At each end of an oval conveyor the carriages swing through half a turn. They need a curved track that continues the straight ones without a step.

- Datum: the centre of the curve, on the mounting face; 0 degrees points to the crown.
- Centreline radius 100 mm. The straight rails end 1.75 mm past the curve's centre, toward the crown.
- The straights are 25 mm wide over two 70 degree V edges, centred 9.5 mm up, and 12.5 mm high.
- Roller axes run at radii of 76.5 and 123.5 mm; the rollers are 25 mm in diameter and 14 mm high.
- The base has M5 threads on the centreline at ±6, ±15, ±45, ±75 and ±84 degrees, and a 5 mm dowel at 0 degrees that stands 4 mm proud.
- The part must slide up to the straights when fitted, yet stay centred between them.
- A hand on a carriage's outermost end puts up to 800 N down on one running face and 550 N up on the other.
- 120 a year, two to a conveyor.

A half ring is best made as a whole one. I turn the section on a full ring of 100Cr6, drill it, and cut it in two, so each ring gives both arcs of a conveyor. The cut takes 1.75 mm from each end, which is where the straights end. The Vs are then induction hardened and ground.

The section repeats that of the straights at the edges, 25 mm over the Vs. The 15 mm foot keeps clear of the rollers' rims, which come within 11 mm of the centreline.

To close the joints the arc must move along the oval's axis and not across it. So the dowel enters a slot 7 mm long and 5.2 mm wide, 4.2 mm deep, with its length toward the crown. The screw holes are 5.8 mm for M5 and allow 0.4 mm of shift. The outermost screws sit about 9 mm from the ends and hold the joints down.

The part in FreeCAD (millimetres):

```python
"""Arc rail."""

import FreeCAD as App
import Part
from FreeCAD import Vector
from math import cos, radians, sin, sqrt, tan

ARC_R = 100
COUNTERBORE = {4: 8, 5: 9.5, 6: 11}
RAIL_W, RAIL_H, RAIL_HEAD, RAIL_FOOT, ROOT_R = 25, 12.5, 6, 15, 0.5
V_ANGLE, V_APEX = 70, 13
V_Z = RAIL_H - RAIL_HEAD / 2
V_SLOPE = tan(radians(V_ANGLE / 2))
ARC_CUT = 1.75  # both arcs are halves of one ring; the straights make up what the cut takes from each end
RAIL_SCREW_SEAT, RAIL_HOLE = 7, 5.8  # ISO 273 coarse: each rail shifts 0.4 any way on its screws, to close and line up its joints
ARC_SCREW_ANGLES = [-84, -75, -45, -15, -6, 6, 15, 45, 75, 84]
DOWEL_HOLE = 4.2
DOWEL_SLOT_L, DOWEL_SLOT_W = 7, 5.2


def polar(radius, angle):
    return radius * cos(radians(angle)), radius * sin(radians(angle))


ARC_SCREWS = [polar(ARC_R, a) for a in ARC_SCREW_ANGLES]


def rail_outline():
    """Across the rail and up: the foot, and the head with a V on each side."""
    land, flat = (V_APEX - RAIL_W / 2) * V_SLOPE, V_APEX - RAIL_HEAD / 2 / V_SLOPE
    under = RAIL_H - RAIL_HEAD
    foot = RAIL_FOOT / 2
    bend = ROOT_R * (1 - 1 / sqrt(2))

    def points(*outline):
        return [Vector(0, u - ARC_R, z) for u, z in outline]

    side = [(foot + ROOT_R, under), (flat, under), (RAIL_W / 2, V_Z - land), (RAIL_W / 2, V_Z + land), (flat, RAIL_H)]
    head = Part.makePolygon(points(*side, *[(-u, z) for u, z in reversed(side)]))
    left_root = Part.Arc(*points((-foot - ROOT_R, under), (-foot - bend, under - bend), (-foot, under - ROOT_R))).toShape()
    base = Part.makePolygon(points((-foot, under - ROOT_R), (-foot, 0), (foot, 0), (foot, under - ROOT_R)))
    right_root = Part.Arc(*points((foot, under - ROOT_R), (foot + bend, under - bend), (foot + ROOT_R, under))).toShape()
    return Part.Face(Part.Wire(head.Edges + [left_root] + base.Edges + [right_root]))


def slot(length, width):
    r, c = width / 2, (length - width) / 2
    a, b = Vector(ARC_R - c, -r, 0), Vector(ARC_R + c, -r, 0)
    d, e = Vector(ARC_R + c, r, 0), Vector(ARC_R - c, r, 0)
    return Part.Face(Part.Wire([
        Part.makeLine(a, b),
        Part.Arc(b, Vector(ARC_R + length / 2, 0, 0), d).toShape(),
        Part.makeLine(d, e),
        Part.Arc(e, Vector(ARC_R - length / 2, 0, 0), a).toShape(),
    ]))


part = rail_outline().revolve(Vector(0, 0, 0), Vector(0, 0, 1), 180)
size = 2 * (ARC_R + RAIL_W)
part = part.cut(Part.makeBox(ARC_CUT + 10, size, RAIL_H + 2, Vector(-10, -size / 2, -1)))

for x, y in ARC_SCREWS:
    part = part.cut(Part.makeCylinder(RAIL_HOLE / 2, RAIL_H + 2, Vector(x, y, -1)))
    part = part.cut(Part.makeCylinder(COUNTERBORE[5] / 2, RAIL_H - RAIL_SCREW_SEAT, Vector(x, y, RAIL_SCREW_SEAT)))

# one dowel keeps its crown on the oval's centre line, along which it slides up to the straights
part = part.cut(slot(DOWEL_SLOT_L, DOWEL_SLOT_W).extrude(Vector(0, 0, DOWEL_HOLE)))

result = part.removeSplitter()
Part.show(result)
```
